This is the middle shell of a small indoor robot servo, 45.2 x 24.7 mm in plan and 12.5 mm between its two covers; 50,000 are needed a year, and any mould must do without slides. From the output axis and the lower joint face (x toward the motor, z up) it holds an 8 x 3 mm bearing from z 2.2, a 2 mm pin at x 13.0 from z 1.8, a 1.2 mm pin at x 24.05 from z 7.8, a 17 mm motor at x 25.05 with its face at z 4.3, a 4.5 mm pilot and screws at y ±6, a 12 mm potentiometer under z 1.4 whose 3.8 mm ear takes a screw at x 0, y 8, a board at z -3.1 on screws at x 8, y ±8, and 2 mm through screws at x -7.25, y ±9.35 and x 32.75, y ±10.25. A 3.5 mm motor pinion turns below the short pin up to z 6.7, meshing with a 21.7 mm wheel on the long pin, and a bell 8.5 mm inside turns round the short pin above z 6.95; at stall the bearing takes up to 140 N and the long pin 130 N.

The pieces hang from both sides of one level, so the shell is a 1.2 mm wall round a 1.0 mm deck, injection moulded in glass-filled nylon. Bosses and 1.0 mm ribs stiffen the deck where the bearing and long pin load it.

The short pin stands almost over the motor's shaft. A hood bridges the pinion and is open on the side where the wheel meshes. Its boss takes in 2.9 mm of the pin. To mould the hood without a slide, steel passes up through the deck: the 4.52 mm pilot hole is joined by a 3.5 mm one under the 3.2 mm boss.

The bearing seat is 0.04 mm under size, and its shoulder is relieved to touch only the outer ring. Below the deck, a part ring surrounds the motor, a keyed pocket takes the potentiometer, and two 3.9 mm posts reach down to the board. Lips 1.2 mm high locate the lower cover with 0.1 mm of play.

The part in build123d (millimetres):

```python
"""Middle case. The output axis is at x = y = 0, the lower joint face at z = 14.1."""

import math
from build123d import *

CASE_NEAR, CASE_FAR, CASE_WIDTH = -10.1, 35.1, 24.7
CORNER_CHAMFER = 2.6
CORNER_BLEND = 1.8
CORNER_RADIUS = 2.0
LOWER_SEAM_Z = 14.1
UPPER_SEAM_Z = 26.6
WALL, RIB, BOSS_FLOOR, LEAD_IN, INSIDE_RADIUS = 1.2, 1.0, 1.0, 0.3, 0.4
DRAFT, CORE_DRAFT, STEP_DRAFT = 0.5, 1.0, 5
LOWER_SEAM_INSET = (UPPER_SEAM_Z - LOWER_SEAM_Z) * math.tan(math.radians(DRAFT))
LIP_HEIGHT, LIP_THICKNESS, LIP_LENGTH, LIP_PLAY, LIP_DRAFT, LIP_X, LIP_Y = 1.2, 1.0, 4.0, 0.1, 4.5, (3.2, 20.0), 5.4
MOUNT_Y = 10.25
MOUNT_NEAR_X = 8.3
MOUNT_BOTTOM_FAR_X = 32.75
BOTTOM_MOUNTS = [(x, side * MOUNT_Y) for x in (MOUNT_NEAR_X, MOUNT_BOTTOM_FAR_X) for side in (1, -1)]
NEAR_SCREWS = [(-7.25, side * 9.35) for side in (1, -1)]
FAR_SCREWS = BOTTOM_MOUNTS[2:]
SCREW_CLEARANCE = 2.3
POST_RADIUS = 2.1
FIRST_WHEEL = dict(module=0.3, teeth=72, shift=-0.7, topping=0.15, backlash=0.045)
OUTPUT_CENTRES = 13.0
SHORT_PIN_CENTRES = 11.05
MOTOR_CENTRES = 12.05
LONG_PIN_X = OUTPUT_CENTRES
SHORT_PIN_X, MOTOR_X = LONG_PIN_X + SHORT_PIN_CENTRES, LONG_PIN_X + MOTOR_CENTRES


def tip_radius(gear):
    return gear["module"] * (gear["teeth"] / 2 + 1 + gear["shift"] - gear["topping"])


DECK_Z = 19.4
DECK = 1.0
END_PLAY = 0.2
WHEEL_CLEARANCE = 0.2
TIP_CLEARANCE = 0.25
THRUST_GAP = 0.05
DECK_UNDER_Z, GEAR_GAP = DECK_Z - DECK, END_PLAY + WHEEL_CLEARANCE
FIRST_FACE = 1.0
FIRST_WHEEL_Z = DECK_Z + WHEEL_CLEARANCE + THRUST_GAP
SECOND_WHEEL_Z = FIRST_WHEEL_Z + FIRST_FACE + GEAR_GAP
LONG_PIN, LONG_PIN_LENGTH, SHORT_PIN, SHORT_PIN_LENGTH, PIN_TOP_Z, PIN_BOSS = 2.0, 16.0, 1.2, 10.0, 31.9, 5.0
PLASTIC_PRESS = 0.04
PIN_STRAIN = 0.007
THRUST_FACE = 4.0
HOOD_RADIUS, HOOD_ROOF_Z, HOOD_ROOF, HOOD_BOSS, HOOD_TOP_Z, HOOD_SHUT_OFF = 4.0, SECOND_WHEEL_Z, 1.5, 3.2, 24.8, 0.15
LOWER_BEARING = (3.0, 8.0, 3.0)
LOWER_BEARING_Z = 16.3
BEARING_RELIEF = 0.1
MOTOR_DIAMETER = 17.0
MOTOR_BOSS = 4.5
MOTOR_HOLE_Y = 6.0
MOTOR_SCREWS = [(MOTOR_X, side * MOTOR_HOLE_Y) for side in (1, -1)]
MOTOR_PLAY = 0.3
PILOT_PLAY = 0.02
MOTOR_SCREW_CLEARANCE = 1.9
CRADLE_Z = 15.0
POT_Z = 15.5
POT_DIAMETER = 12.0
POT_PLAY = 0.15
POT_POCKET_DEPTH = 1.2
POT_EAR_Y = 8.0
POT_EAR_WIDTH = 3.8
BOARD_Z = 10.0
BOARD_THICKNESS = 1.0
BOARD_TOP_Z = BOARD_Z + BOARD_THICKNESS
BOARD_SCREWS = [(8.0, side * 8.0) for side in (1, -1)]
SMALL_SCREW = 1.7
SMALL_PILOT = 1.4
SMALL_PILOT_DEPTH = 4.7
SMALL_BOSS = 3.9
UP = (Align.CENTER, Align.CENTER, Align.MIN)
DOWN = (Align.CENTER, Align.CENTER, Align.MAX)


def tapered(outline, start_z, end_z, angle=0.0):
    """An outline extruded from start_z to end_z, its sides leaning in by the draft angle."""
    way = math.copysign(1, end_z - start_z)
    solids = []
    for face in outline.faces():
        with BuildPart() as prism:
            extrude(Pos(Z=start_z) * face, abs(end_z - start_z), dir=(0, 0, way))
            if angle:
                sides = prism.faces().filter_by(lambda side: abs(side.normal_at().Z) < 0.5)
                draft(sides, Plane(origin=(0, 0, start_z), z_dir=(0, 0, way)), angle)
        solids.append(prism.solid())
    return solids


def at(points, z):
    return [(x, y, z) for x, y in points]


def strip(x0, x1, width, radius=0.0):
    """A rectangle from x0 to x1 on the centre line."""
    with BuildSketch() as shape:
        with Locations(((x0 + x1) / 2, 0)):
            Rectangle(x1 - x0, width)
        if radius:
            fillet(shape.vertices(), radius)
    return shape.sketch


def discs(points, diameter):
    with BuildSketch() as shape:
        with Locations(*points):
            Circle(diameter / 2)
    return shape.sketch


def case_outline(inset=0.0):
    """The case in plan: chamfered at the shaft end, rounded at the motor end."""
    with BuildSketch() as outline:
        add(strip(CASE_NEAR + inset, CASE_FAR - inset, CASE_WIDTH - 2 * inset))
        chamfer(outline.vertices().group_by(Axis.X)[0], CORNER_CHAMFER - inset * (2 - math.sqrt(2)))
        fillet(outline.vertices().filter_by(lambda v: v.X < 0), CORNER_BLEND - inset)
        fillet(outline.vertices().group_by(Axis.X)[-1], CORNER_RADIUS - inset)
    return outline.sketch


def corner_patches(screws, radius):
    """For each screw, a round about it that runs out through the two nearest walls."""
    with BuildSketch() as patches:
        for x, y in screws:
            with Locations((x + math.copysign(2 * radius, x), y + math.copysign(2 * radius, y))):
                RectangleRounded(6 * radius, 6 * radius, radius)
    return patches.sketch


def shell_room(seam_z, floor_z, inset=0.0):
    """The inside of a shell between the four screw posts, from its seam to its floor, with rounded corners."""
    with BuildSketch() as outline:
        add(strip(CASE_NEAR + inset + WALL, CASE_FAR - inset - WALL, CASE_WIDTH - 2 * (inset + WALL)))
        add(corner_patches(NEAR_SCREWS + FAR_SCREWS, POST_RADIUS), mode=Mode.SUBTRACT)
        box = outline.sketch.bounding_box()
        fillet(outline.vertices().filter_by(lambda v: min(v.X - box.min.X, box.max.X - v.X, box.max.Y - abs(v.Y)) < 0.01), WALL / 2)
    with BuildPart() as room:
        add(tapered(outline.sketch, seam_z, floor_z, DRAFT))
        fillet(room.edges().group_by(Axis.Z)[-1 if floor_z > seam_z else 0], INSIDE_RADIUS)
    return room.part


def lip_outline(inset=0.0, play=0.0):
    """Lips along the inside of the four walls, which reach past the seam into the next shell. Their outer faces stand `play` off the wall."""
    inner = inset + WALL + LIP_THICKNESS
    with BuildSketch() as outline:
        for x in LIP_X:
            add(strip(x - LIP_LENGTH / 2, x + LIP_LENGTH / 2, CASE_WIDTH))
        with GridLocations(0, 2 * LIP_Y, 1, 2):
            add(strip(CASE_NEAR, CASE_FAR, LIP_LENGTH / 2))
        add(strip(CASE_NEAR + inner, CASE_FAR - inner, CASE_WIDTH - 2 * inner), mode=Mode.SUBTRACT)
        edge = inset + WALL + play
        add(strip(CASE_NEAR + edge, CASE_FAR - edge, CASE_WIDTH - 2 * edge), mode=Mode.INTERSECT)
    return outline.sketch


def wall_bosses(points, diameter):
    """Bosses that run into the side walls."""
    with BuildSketch() as bosses:
        for x, y in points:
            SlotCenterPoint((x, y + math.copysign(diameter / 2, y)), (x, y), diameter)
    return bosses.sketch


def cross_rib(x):
    return strip(x - RIB / 2, x + RIB / 2, CASE_WIDTH)


def hood_hollow():
    """The motor's pilot hole and the room for its pinion, widened under the short pin's boss so that the hood needs no slide."""
    with BuildPart() as hollow:
        for x, diameter in ((MOTOR_X, MOTOR_BOSS + PILOT_PLAY), (SHORT_PIN_X, HOOD_BOSS + 2 * HOOD_SHUT_OFF)):
            with Locations((x, 0, DECK_UNDER_Z)):
                Cylinder(diameter / 2, DECK, align=UP)
            add(tapered(discs([(x, 0)], diameter), DECK_Z, HOOD_ROOF_Z, STEP_DRAFT))
    return hollow.part


def gear_chamber():
    """The room above the middle case's deck, with the holes that open into it."""
    bore, outside, _ = LOWER_BEARING
    with BuildPart() as room:
        add(shell_room(UPPER_SEAM_Z, DECK_Z))

        # Hood over the motor pinion, open toward the first wheel; its boss carries the short pin
        with BuildSketch() as hood:
            add(discs([(SHORT_PIN_X, 0)], 2 * HOOD_RADIUS))
            add(strip(LONG_PIN_X, LONG_PIN_X + tip_radius(FIRST_WHEEL) + TIP_CLEARANCE, CASE_WIDTH), mode=Mode.SUBTRACT)
        add(tapered(hood.sketch, DECK_Z, HOOD_ROOF_Z + HOOD_ROOF, CORE_DRAFT), mode=Mode.SUBTRACT)
        add(tapered(discs([(SHORT_PIN_X, 0)], HOOD_BOSS), HOOD_ROOF_Z, HOOD_TOP_Z, CORE_DRAFT), mode=Mode.SUBTRACT)
        add(tapered(discs([(LONG_PIN_X, 0)], THRUST_FACE), DECK_Z, FIRST_WHEEL_Z - THRUST_GAP, STEP_DRAFT), mode=Mode.SUBTRACT)

        # Cap over the tip of the potentiometer's screw
        add(tapered(discs([(0, POT_EAR_Y)], SMALL_BOSS), DECK_Z, POT_Z + SMALL_PILOT_DEPTH + BOSS_FLOOR, STEP_DRAFT), mode=Mode.SUBTRACT)

        # Seats of the lower bearing and the pins, and screw holes
        with Locations((0, 0, DECK_Z)):
            Cylinder((outside - PLASTIC_PRESS) / 2, DECK_Z - LOWER_BEARING_Z, align=DOWN)
            Cone(outside / 2 - LEAD_IN, outside / 2 + LEAD_IN, 2 * LEAD_IN, align=DOWN)
            Cylinder((bore + outside) / 4 + BEARING_RELIEF, DECK_Z - POT_Z, align=DOWN)
        for x, mouth_z, pin, length in ((LONG_PIN_X, FIRST_WHEEL_Z - THRUST_GAP, LONG_PIN, LONG_PIN_LENGTH), (SHORT_PIN_X, HOOD_TOP_Z, SHORT_PIN, SHORT_PIN_LENGTH)):
            with Locations((x, 0, mouth_z)):
                Cylinder(pin * (1 - PIN_STRAIN) / 2, mouth_z - PIN_TOP_Z + length, align=DOWN)
                Cone(pin / 2 - LEAD_IN / 2, pin / 2 + LEAD_IN / 2, LEAD_IN, align=DOWN)
        with Locations(*at(MOTOR_SCREWS, DECK_Z)):
            Cylinder(MOTOR_SCREW_CLEARANCE / 2, DECK, align=DOWN)
        add(tapered(discs(NEAR_SCREWS + FAR_SCREWS, SCREW_CLEARANCE), UPPER_SEAM_Z, DECK_Z, DRAFT))
    return room.part


def motor_room():
    """The room below the middle case's deck."""
    pocket, cradle = POT_DIAMETER + 2 * POT_PLAY, MOTOR_DIAMETER + 2 * MOTOR_PLAY
    pocket_z = POT_Z - POT_POCKET_DEPTH
    with BuildPart() as room:
        add(shell_room(LOWER_SEAM_Z, DECK_UNDER_Z, LOWER_SEAM_INSET))
        add(tapered(lip_outline(LOWER_SEAM_INSET, -WALL / 2), LOWER_SEAM_Z, DECK_UNDER_Z, -DRAFT), mode=Mode.SUBTRACT)

        # Cradle round the motor, and a pocket for the potentiometer with a gap that keys its ear
        with BuildPart(mode=Mode.SUBTRACT):
            add(tapered(discs([(MOTOR_X, 0)], cradle + 2 * RIB), DECK_UNDER_Z, CRADLE_Z, DRAFT))
            add(tapered(strip(MOTOR_X, CASE_FAR + WALL, CASE_WIDTH), CRADLE_Z, DECK_UNDER_Z, DRAFT), mode=Mode.SUBTRACT)
            add(tapered(cross_rib(MOTOR_X), DECK_UNDER_Z, CRADLE_Z, DRAFT))
            add(tapered(discs([(MOTOR_X, 0)], cradle), CRADLE_Z, DECK_UNDER_Z, DRAFT), mode=Mode.SUBTRACT)
        with BuildPart(mode=Mode.SUBTRACT):
            add(tapered(discs([(0, 0)], pocket + 2 * RIB), DECK_UNDER_Z, pocket_z, DRAFT))
            add(tapered(discs([(0, 0)], pocket), pocket_z, DECK_UNDER_Z, DRAFT), mode=Mode.SUBTRACT)
            add(tapered(Pos(0, POT_EAR_Y) * strip(-POT_EAR_WIDTH / 2 - POT_PLAY, POT_EAR_WIDTH / 2 + POT_PLAY, POT_EAR_Y), pocket_z, POT_Z, CORE_DRAFT), mode=Mode.SUBTRACT)

        # Bosses for the bearing, the long pin and the potentiometer's screw, and their ribs
        add(tapered(discs([(0, 0)], LOWER_BEARING[1] + 2 * RIB), DECK_UNDER_Z, POT_Z, CORE_DRAFT), mode=Mode.SUBTRACT)
        add(tapered(discs([(LONG_PIN_X, 0)], PIN_BOSS), DECK_UNDER_Z, CRADLE_Z, CORE_DRAFT), mode=Mode.SUBTRACT)
        add(tapered(wall_bosses([(0, POT_EAR_Y)], SMALL_BOSS), DECK_UNDER_Z, POT_Z, CORE_DRAFT), mode=Mode.SUBTRACT)
        for rib in (strip(CASE_NEAR, LONG_PIN_X, RIB), cross_rib(0), cross_rib(LONG_PIN_X)):
            add(tapered(rib, DECK_UNDER_Z, LOWER_BEARING_Z, DRAFT), mode=Mode.SUBTRACT)
        for x, y in BOARD_SCREWS:
            add(tapered(Pos(x, math.copysign(MOUNT_Y, y)) * strip(-RIB / 2, RIB / 2, 2 * WALL), DECK_UNDER_Z, LOWER_SEAM_Z, DRAFT), mode=Mode.SUBTRACT)
        add(hood_hollow())
        add(tapered(discs(NEAR_SCREWS + FAR_SCREWS, SCREW_CLEARANCE), LOWER_SEAM_Z, DECK_Z, DRAFT))
    return room.part


with BuildPart() as case:
    add(tapered(case_outline(), UPPER_SEAM_Z, LOWER_SEAM_Z, DRAFT))

    # The two rooms, lips that locate the bottom cover, and posts for the board
    add(gear_chamber(), mode=Mode.SUBTRACT)
    add(motor_room(), mode=Mode.SUBTRACT)
    add(tapered(lip_outline(LOWER_SEAM_INSET, LIP_PLAY), LOWER_SEAM_Z, LOWER_SEAM_Z - LIP_HEIGHT, LIP_DRAFT))
    add(tapered(discs(BOARD_SCREWS, SMALL_BOSS), DECK_UNDER_Z, BOARD_TOP_Z, DRAFT))
    with Locations(*(Location(place, (180, 0, 0)) for place in [(0, POT_EAR_Y, POT_Z), *at(BOARD_SCREWS, BOARD_TOP_Z)])):
        CounterSinkHole(SMALL_PILOT / 2, SMALL_SCREW / 2, SMALL_PILOT_DEPTH, 60)

result = case.part
```
